- Walls of a demolition robot's electrical cabinet; separate sheets close floor and roof.
- Datum: the back's outer face (x toward the door), the rear wall (y), the floor's underside (z); mm.
- Room: x 157, y 400, z 320.
- On the back, by centre (y, z), wide x high x deep, with M5 screws 10 inside top and bottom: fuses (23, 255) 36x80x70; switch (75, 255) 60x70x95; breaker (145, 255) 54x85x75; contactor (215, 255) 55x90x105; starter (55, 120) 55x140x120; supply (125, 120) 62x125x115; relay (266, 250) 36x100x95.
- Board posts, 4.2 across: y 179 and 277, z 51, 115, 179. Earth bar, M6: (96, 25), (200, 25).
- M32 cable entries: rear wall, x 119, z 247 and 292; front wall, x 112, z 180.
- Gasketed door, M4 screws.
- Spray, vibration. 200 a year.

Every seam is a place for water to enter, so back, both ends and the door's upright lips are one sheet, bent four times. It is 2 mm DC01, laser-cut with all its holes, which bends sharply and carries the switchgear without a separate mounting plate.

The starter is the deepest unit, at 120 mm. A depth of 148 mm leaves 24 mm in front of it for wires, behind the lips. A length of 310 mm leaves as much beyond the relay.

The lips are 22 mm wide. They give the gasket a flat seat, and room for four clinch nuts each, 12 mm in from the corner. The opening is then 266 mm wide, and every unit goes straight in except the fuse holder. That lies partly behind the rear lip and is slid in sideways first.

The sheet is 316 mm high, so that it fits between the 2 mm floor and roof. Paint is masked at the earth bar's seat.

The model, in build123d:

```python
"""Cabinet walls, in the robot's coordinates: the brief's datum lies at x 178, y -160, z 380."""

from math import acos, atan2, cos, degrees, radians, sin, tan
from build123d import *

CLEAR = {3: 3.4, 4: 4.5, 5: 5.5, 6: 6.6, 8: 9, 10: 11, 12: 13.5, 16: 17.5}
BOX_X, BOX_Y, BOX_Z, BOX_T = (178, 326), (-160, 150), (380, 700), 2
GEAR = {"Control fuses": (-137, 635, 36, 80, 70), "Main switch": (-85, 635, 60, 70, 95), "Circuit breaker": (-15, 635, 54, 85, 75), "Contactor": (55, 635, 55, 90, 105),
        "Soft starter": (-105, 500, 55, 140, 120), "Power supply": (-35, 500, 62, 125, 115), "Safety relay": (106, 630, 36, 100, 95)}  # y, z, wide, high, deep
BOARD_AT = (68, 495)
BOARD_HOLES = [(x, y) for x in (-49, 49) for y in (-64, 0, 64)]
STANDOFF_D = 4.2
GLANDS = {"supply": ((297, BOX_Y[0], 672), (0, -1, 0)), "motor": ((297, BOX_Y[0], 627), (0, -1, 0)), "front": ((290, BOX_Y[1], 560), (0, 1, 0)), "roof": ((297, 102, BOX_Z[1]), (0, 0, 1))}
GLAND_D = 32
EARTH_Z = 405
EARTH_SCREWS = (-64, 40)
SIDE_LIP = 22
CLINCH_D = 5.4
SIDE_SCREWS = [(y, z) for y in (-148, 138) for z in (405, 495, 585, 675)]
HIGH = (Align.CENTER, Align.CENTER, Align.MAX)
PX = (1, 0, 0)
NX = (-1, 0, 0)
PY = (0, 1, 0)
PZ = (0, 0, 1)
SIDES = (1, -1)


def turned(point, angle, start=(0, 0)):
    """A pair turned by angle and carried to start."""
    c, s = cos(radians(angle)), sin(radians(angle))
    return start[0] + point[0] * c - point[1] * s, start[1] + point[0] * s + point[1] * c


def heading(a, b):
    return degrees(atan2(b[1] - a[1], b[0] - a[0]))


def spot(point, way=PZ):
    """A place whose z points along way."""
    return Plane(point, x_dir=PY if abs(Vector(way).X) > 0.9 else Vector(PX).project_to_plane(Plane((0, 0, 0), z_dir=way)), z_dir=way).location


def outline(*corners):
    """A flat face through corners (u, v), or (u, v, radius) where they are rounded."""
    points, runs = [Vector(*c[:2]) for c in corners], []
    for k, corner in enumerate(corners):
        here = points[k]
        back, on = (points[k - 1] - here).normalized(), (points[(k + 1) % len(points)] - here).normalized()
        if len(corner) == 2:
            runs.append([here])
            continue
        half = acos(back.dot(on)) / 2
        leg, sag = corner[2] / tan(half), corner[2] / sin(half) - corner[2]
        runs.append([here + back * leg, here + (back + on).normalized() * sag, here + on * leg])
    return closed(runs)


def closed(runs):
    """The face inside corner points and three-point arcs, joined by straight lines."""
    edges = []
    for run, following in zip(runs, runs[1:] + runs[:1]):
        if len(run) == 3:
            edges.append(Edge.make_three_point_arc(*run))
        if (run[-1] - following[0]).length > 1e-5:
            edges.append(Edge.make_line(run[-1], following[0]))
    face = Face(Wire(edges))
    return face if face.normal_at().Z > 0 else -face


def strip(path, thickness, radius):
    """The section of a bent sheet. One face follows path, and the metal lies to its left; a corner (u, v, r) has its own inside radius."""
    ways = [heading(a, b) for a, b in zip(path, path[1:])]
    near, far = [path[0]], [turned((0, thickness), ways[0], path[0])]
    for corner, before, after in zip(path[1:], ways, ways[1:]):
        bend, r = (after - before + 180) % 360 - 180, (*corner, radius)[2]
        near.append((*corner[:2], r + thickness * (bend > 0)))
        far.append((*turned((0, thickness / cos(radians(bend / 2))), before + bend / 2, corner), r + thickness * (bend < 0)))
    return outline(*near, path[-1], turned((0, thickness), ways[-1], path[-1]), *far[::-1])


def upward(face, z0, z1, mode=Mode.ADD, taper=0):
    """Extrudes a plan (x, y) from z0 to z1."""
    return extrude(Plane.XY.offset(z0) * face, z1 - z0, taper=taper, mode=mode)


def holes(places, diameter, depth):
    """Holes that go down from places."""
    with Locations(*places):
        Cylinder(diameter / 2, depth, align=HIGH, mode=Mode.SUBTRACT)


EARTH_SEATS = [spot((BOX_X[0], y, EARTH_Z), NX) for y in EARTH_SCREWS]


def gear_screws(unit):
    """Where a unit of switchgear is screwed to the cabinet's back."""
    y, z, _, high, _ = GEAR[unit]
    return [(y, z + s * (high / 2 - 10)) for s in SIDES]


(x0, x1), (y0, y1), lip = BOX_X, BOX_Y, SIDE_LIP
with BuildPart() as box:
    upward(strip([(x1, y1 - lip), (x1, y1), (x0, y1), (x0, y0), (x1, y0), (x1, y0 + lip)], BOX_T, BOX_T), BOX_Z[0] + BOX_T, BOX_Z[1] - BOX_T)
    holes([spot((x0, *p), NX) for unit in GEAR for p in gear_screws(unit)], CLEAR[5], BOX_T)
    holes([spot((x0, *turned(p, 0, BOARD_AT)), NX) for p in BOARD_HOLES], STANDOFF_D, BOX_T)
    holes([spot((x1, *p), PX) for p in SIDE_SCREWS], CLINCH_D, BOX_T)
    holes([spot(*GLANDS[name]) for name in ("supply", "motor", "front")], GLAND_D + 0.5, BOX_T)
    holes(EARTH_SEATS, CLEAR[6], BOX_T)

result = box.part
```
